A flat hatch lid of 2.5 mm plastic is held by two hinges in front and one latch behind. Its gasket pushes up with 73 N, spread along a ring of about 229 × 129 mm. Unaided, the lid would bow at the corners and leak. Design what stops that, from below.

Datum: the lid's middle; y aft, depths from its underside.
- The opening below is 220 × 120, its lip 2.6 down. The part swings through it about a pin at y = −90.3, 4.1 above the underside.
- Latch at y = 47: a nut, 20 across flats and 3 thick, must be reachable. Below it a cam of 22 reach turns from aft to one side, between 5 and 11 down.
- Hinge screws at x = ±59 and ±81, y = −57.3, with washers 7 across.
- The latch pulls with about 43 N.
- No holes may be added to the lid. 60 a year.

The latch pulls at one point and the gasket pushes all round, so the lid needs stiffness in bending and in twist. A closed box has both. I make a tray 22 mm deep with 1.6 mm walls, open toward the lid and bonded to it by lands 6 mm wide; the lid itself becomes the fourth side. It is split into three cells, whose inner walls run beside the latch.

It is 212 mm wide, 4 mm clear of the opening on each side. It ends at y = 55: the lower back corner then swings on a radius of 148 mm, inside the lip at 150 mm.

The middle is cut back to y = 30 over a width of 48 mm, for the cam. A 4 mm plate stays above it, with a 30 mm hole for the nut that is open at the back. In front, a 4 mm toe reaches toward the hinges, notched round the washers.

Hollow cells with inward lands can't leave a simple mould, but they print well in PA12. A 4 mm hole in each floor vents the cell.

CAD program (CadQuery, mm):

```python
"""Lid stiffener. Bonded under the lid, it makes a closed box that carries the one latch's pull out to the gasket's corners."""

import math
import cadquery as cq

WALL = 2.5  # of the formed shells
EDGE_R, ROOT_R = 5, 3
BEDDING = 0.1
BACK_Y = 161
BACK_Z = 255
BACK_DRAFT = 8
AFT_Y = 115
AFT_Z = 239
AFT_SLOPE = 4.5
HATCH_MID = 136
COAMING_H = 15.5
GASKET_GAP = 2.6
LID_TOP = COAMING_H + GASKET_GAP + WALL
LINER_W, LINER_FRONT, LINER_END, LINER_H, LINER_T, LINER_LAND = 212, -48, 55, 22, 1.6, 6  # the lid's stiffener
NOTCH_W, NOTCH_Y, NOTCH_HOLE, LINER_PAD, LINER_TOE = 48, 30, 30, 4, 8  # its room for the latch, and its pads under latch and hinges
HINGE_X = 70
LEAF_T = 3
LONG_LEAF_HOLE = 33
LEAF_HOLE_X = 11
LATCH_Y = 47
WASHER = {3: (3.2, 7, 0.5), 4: (4.3, 9, 0.8)}
SIDES = (1, -1)  # port, starboard


def sin(a):
    return math.sin(math.radians(a))


def cos(a):
    return math.cos(math.radians(a))


def facet(point, heading, lean):
    """A wall through point that faces heading (0 is port, -90 the bow) and leans in by lean."""
    return cq.Plane(point, (-sin(heading), cos(heading), 0), (cos(heading) * cos(lean), sin(heading) * cos(lean), sin(lean)))


def sloped(point, rise):
    """A deck through point that rises aft by that angle."""
    return cq.Plane(point, (1, 0, 0), (0, -sin(rise), cos(rise)))


def rounded_block(middle, width, reach, radius, top, height):
    """A block with rounded upright edges, centred on middle, that hangs down from top."""
    return (
        cq.Workplane("XY")
        .box(width, reach, height, centered=(True, True, False))
        .edges("|Z")
        .fillet(radius)
        .translate((middle[0], middle[1], top - height))
    )


AFT_DECK = sloped((0, AFT_Y, AFT_Z), -AFT_SLOPE)
BACK = facet((0, BACK_Y, BACK_Z), 90, BACK_DRAFT)
LEAF_LIFT = LEAF_T / 2 + BEDDING
LEAF_MID = AFT_DECK.toWorldCoords((0, HATCH_MID, LID_TOP + LEAF_LIFT))
HINGE_Y = (LEAF_LIFT - BACK.toLocalCoords(LEAF_MID).z) / AFT_DECK.yDir.dot(BACK.zDir)
LEAF_XS = [s * HINGE_X + x * LEAF_HOLE_X for s in SIDES for x in SIDES]
LID_HOLES = [(x, HINGE_Y + LONG_LEAF_HOLE) for x in LEAF_XS]

length, side = LINER_END - LINER_FRONT, (LINER_W - NOTCH_W) / 2
cells = [((s * (LINER_W - side) / 2, LINER_FRONT + length / 2), side, length) for s in SIDES]
cells.append(((0, (LINER_FRONT + NOTCH_Y) / 2), NOTCH_W + 2 * LINER_T, NOTCH_Y - LINER_FRONT))

toe = rounded_block((0, LINER_FRONT), LINER_W, 2 * LINER_TOE, EDGE_R, 0, LINER_PAD).cut(
    cq.Workplane("XY").pushPoints(LID_HOLES).circle(WASHER[3][1] / 2 + 1).extrude(-LINER_PAD)
)
body = (
    rounded_block((0, LINER_FRONT + length / 2), LINER_W, length, EDGE_R, 0, LINER_H)
    .union(toe)
    .cut(rounded_block((0, NOTCH_Y + NOTCH_W / 2), NOTCH_W, NOTCH_W, ROOT_R, -LINER_PAD, LINER_H))
    .cut(cq.Workplane("XY").center(0, LATCH_Y).circle(NOTCH_HOLE / 2).extrude(-LINER_H))
)
for depth, floor, inset in ((LINER_T, LINER_H - LINER_T, LINER_T), (0, LINER_T, LINER_LAND)):
    for middle, width, reach in cells:
        body = body.cut(
            rounded_block(middle, width - 2 * inset, reach - 2 * inset, EDGE_R - LINER_T, -depth, floor - depth)
        )
body = body.cut(cq.Workplane("XY").pushPoints([middle for middle, _, _ in cells]).circle(2).extrude(-LINER_H))

result = body
```
